- Left side of a combat robot's lifter; it also holds the pin of two grabbing arms. One per robot, 120 a year, used indoors.
- Datum: floor z 0, wheel axle y 0 (rearward plus), middle x 0; mm.
- Pivot: M2 screw, y 11, z 6.5; channel x −21.1 to −13.0; motor below reaches z 17.
- At rest: lies on the chassis' nose wall, y −44 to −42.6, top z 18.
- Full lift, 60°: must land on a sill, x −21.1 to −18.3, y 14.5 to 21, top z 4.5.
- Arms' pin: M2 × 35, y 14, z 32.3, head on this side; up to 55 N here. An arm turns beside it at x −13.0.
- A 2 mm pin is fitted from the left through y 11.5, z 14.3.
- Panel 1.5 thick, underside z 25.5, rear edge y 12; M2 screw at y −18.7.
- Scoop face leans 16° through y −58.7, z 7.4; screws at x −16.6, 7.5 and 17.3 up.

Two things load this beam most: the arms' pin high above it, and the stop at full lift. PETG printed on its side puts the layers in the plane of both loads.

The beam is 7.5 mm thick, with 0.3 mm of play in the channel. A round ear of 3.4 mm radius holds the pin, so the arm can turn closely about it. A slot in the ear's foot takes the panel's rear edge and holds it down without a screw. That slot leaves the ear's weakest section, 5.25 × 7.5 mm: 55 N × 6.8 mm over 34 mm³ is about 11 MPa. The 7.5 × 7.5 mm bar in front of the ear bears more: with the scoop held down, 55 N × 25.8 mm above the pivot over 70 mm³ is about 20 MPa. PETG, good for some 45 MPa along its layers, bears both.

A heel reaches 10 mm behind the pivot, turned so that it lies flat on the sill at 60°. The stop thus acts next to the pivot and not on the servo alone.

A 2.6 mm hole lets the arms' second pin in from the side.

CAD program (CadQuery, mm):

```python
"""Left ear beam."""

from math import atan2, cos, degrees, hypot, radians, sin, tan
import cadquery as cq

RIB = 1.2
SLIP, PLAY = 0.15, 0.3  # round a trapped part; beside a moving one
LEAD_IN = 0.4
M2_PILOT = 1.7
M2_CLEAR = 2.3
M2_SINK = 4.2
LONG_ROD_L = 35
PILOT_DEPTH = 5.5
PIN_D = 2
LIFT_AXIS = (11, 6.5)
SILL_Y, SILL_Z = 21, 4.5  # behind each lift pivot, where the heel of an ear beam lands
BEAM_IN, BEAM_OUT, BEAM_LOW, BEAM_TOP, PANEL_T = 13.3, 20.8, 18, 25.5, 1.5
BEAM_X = (BEAM_IN + BEAM_OUT) / 2
BEAM_W = BEAM_OUT - BEAM_IN
PANEL_TOP, PANEL_FRONT = BEAM_TOP + PANEL_T, -45
BEAM_EYE_R, BEAM_NOSE_Y, BEAM_NOSE_Z = 3.4, -48, (11, 28)
PANEL_SCREW_Y = -18.7
ROD_HEAD_X = LONG_ROD_L / 2
ARM_AXIS, EAR_R, ARM_PANEL_BACK = (14, 32.3), 3.4, 12
CREASE = (-60.6, 8)
WALL_LEAN = 16
SCOOP_WALL = 2
SCOOP_SCREW_X, SCOOP_SCREWS_UP = 16.6, (7.5, 17.3)  # the second along the back wall from the crease
TAIL_PIN = (11.5, 14.3)
LIFT_RANGE = 60  # degrees
DOWN = (0, 0, -1)
RIGHT = (1, 0, 0)


def prism(outline):
    """An outline in y and z, extruded across the beam's width."""
    return cq.Workplane("YZ", origin=(-BEAM_OUT, 0, 0)).polyline(outline).close().extrude(BEAM_W)


def peg(at, way, d, length):
    """A cylinder from a point along a direction."""
    return cq.Workplane(cq.Plane(origin=at, normal=way)).circle(d / 2).extrude(length)


def hole(at, way, d, depth, lead_in=0):
    """A hole from a point along a direction, with a chamfer at its mouth."""
    tool = peg(at, way, d, depth)
    if lead_in:
        tool = tool.union(cq.Workplane(obj=cq.Solid.makeCone(d / 2 + lead_in, d / 2, lead_in, at, way)))
    return tool


def pilot(at, way=DOWN, depth=PILOT_DEPTH):
    return hole(at, way, M2_PILOT, depth, PLAY)


def about(middle, size):
    return middle - size / 2, middle + size / 2


def polar(centre, radius, angle):
    return centre[0] + radius * cos(radians(angle)), centre[1] + radius * sin(radians(angle))


def swung(centre, offset, angle):
    """A point at an offset from a centre, turned about it."""
    return polar(centre, hypot(*offset), degrees(atan2(offset[1], offset[0])) + angle)


# The back of the scoop's back wall: x across, y up the wall from the crease, the normal forward
lean = radians(WALL_LEAN)
wall = cq.Plane(
    origin=(0, CREASE[0] + SCOOP_WALL * cos(lean), CREASE[1] - SCOOP_WALL * sin(lean)),
    xDir=RIGHT,
    normal=(0, -cos(lean), sin(lean)),
)

# The body of a lift beam: an eye behind the motor, a bar over it, a nose for the scoop
nose = [(wall.origin.y + (z - wall.origin.z) * tan(lean), z) for z in (BEAM_NOSE_Z[0] + RIB, BEAM_NOSE_Z[1])]
front, back = about(LIFT_AXIS[0], 2 * BEAM_EYE_R)
beam = prism([
    nose[1],
    nose[0],
    (nose[0][0], BEAM_NOSE_Z[0]),
    (BEAM_NOSE_Y - BEAM_EYE_R, BEAM_NOSE_Z[0]),
    (BEAM_NOSE_Y, BEAM_NOSE_Z[0] + BEAM_EYE_R),
    (BEAM_NOSE_Y, BEAM_LOW),
    (front, BEAM_LOW),
    (front, LIFT_AXIS[1]),
    (back, LIFT_AXIS[1]),
    (back, BEAM_TOP),
    (PANEL_FRONT - PLAY, BEAM_TOP),
    (BEAM_NOSE_Y, BEAM_NOSE_Z[1]),
])
beam = beam.union(peg((-BEAM_OUT, *LIFT_AXIS), RIGHT, 2 * BEAM_EYE_R, BEAM_W))

# A heel that lands on the chassis' sill
reach, drop = SILL_Y - LIFT_AXIS[0], LIFT_AXIS[1] - SILL_Z
heel = [(0, 0), (0, -drop), (reach, -drop), (reach, drop)]
beam = beam.union(prism([swung(LIFT_AXIS, spot, LIFT_RANGE) for spot in heel]))

beam = beam.cut(hole((-BEAM_OUT, *LIFT_AXIS), RIGHT, M2_CLEAR, BEAM_W, LEAD_IN))
beam = beam.cut(pilot((-BEAM_X, PANEL_SCREW_Y, BEAM_TOP)))
for up in SCOOP_SCREWS_UP:
    beam = beam.cut(pilot(wall.toWorldCoords((-SCOOP_SCREW_X, up, 0)), wall.zDir * -1))

# The ear
front, back = about(ARM_AXIS[0], 2 * EAR_R)
beam = beam.union(prism([
    (front, ARM_AXIS[1]),
    (front, BEAM_LOW),
    (LIFT_AXIS[0] + BEAM_EYE_R, BEAM_TOP - EAR_R),
    (back, BEAM_TOP),
    (back, ARM_AXIS[1]),
]))
beam = beam.union(peg((-BEAM_OUT, *ARM_AXIS), RIGHT, 2 * EAR_R, BEAM_W))

# A cross rod's head sinks into the left beam
beam = beam.cut(hole((-BEAM_OUT, *ARM_AXIS), RIGHT, M2_CLEAR, BEAM_W))
beam = beam.cut(hole((-BEAM_OUT, *ARM_AXIS), RIGHT, M2_SINK, BEAM_OUT - ROD_HEAD_X))
beam = beam.cut(hole((-BEAM_OUT, *TAIL_PIN), RIGHT, PIN_D + 2 * PLAY, BEAM_W))  # the tail rod's way in

# holds down the panel's rear edge
beam = beam.cut(
    cq.Workplane("XY", origin=(-BEAM_OUT, front, BEAM_TOP))
    .box(BEAM_W, ARM_PANEL_BACK + SLIP - front, PANEL_TOP + SLIP - BEAM_TOP, centered=False)
)

result = beam
```
